Two cross-members stiffen the bell section of a tenor trombone, and the left hand also holds one of them. One design must serve both places.

Each end is soldered into a round socket of 10.3 mm bore, 16 mm deep from mouth to floor. The two sockets of a pair face each other on one axis. Their floors are 96.3 mm apart in one place and 99.3 mm in the other.

- Worst load: the whole instrument snatched up by the middle of the member, 53 N across it.
- Each end should lap at least 10 mm in its socket.
- It is gripped by bare, sweaty hands every day.
- Keep it light, as the instrument is held up for long spells.
- Yearly need: 6,000.

A plain tube does this job. Its outside is 10.2 mm, which leaves a 0.05 mm solder gap a side in the sockets.

The length has to suit both places. Anything up to 96.3 mm goes between the nearer floors. At 88 mm, centred, the tube laps 11.8 mm at each end there and still 10.3 mm in the wider pair. The spare room at the floors takes up errors when the frame is soldered.

With a 0.5 mm wall the section modulus is 35 mm³. The wider pair leaves 67 mm free between the socket mouths, so 53 N in the middle gives 53 × 67 / 4 = 890 N mm, or 25 MPa. A solid rod would weigh about five times as much for strength that isn't needed.

The material is drawn nickel silver, which stands up to sweat and polishes well. The tube is sawn square and needs no other machining.

The model, in CadQuery:

```python
"""Bell brace."""

import cadquery as cq

BRACE_D = 10.2
BRACE_WALL = 0.5
BELL_BRACE_L = 88

result = (
    cq.Workplane("XY")
    .circle(BRACE_D / 2)
    .circle(BRACE_D / 2 - BRACE_WALL)
    .extrude(BELL_BRACE_L)
)
```
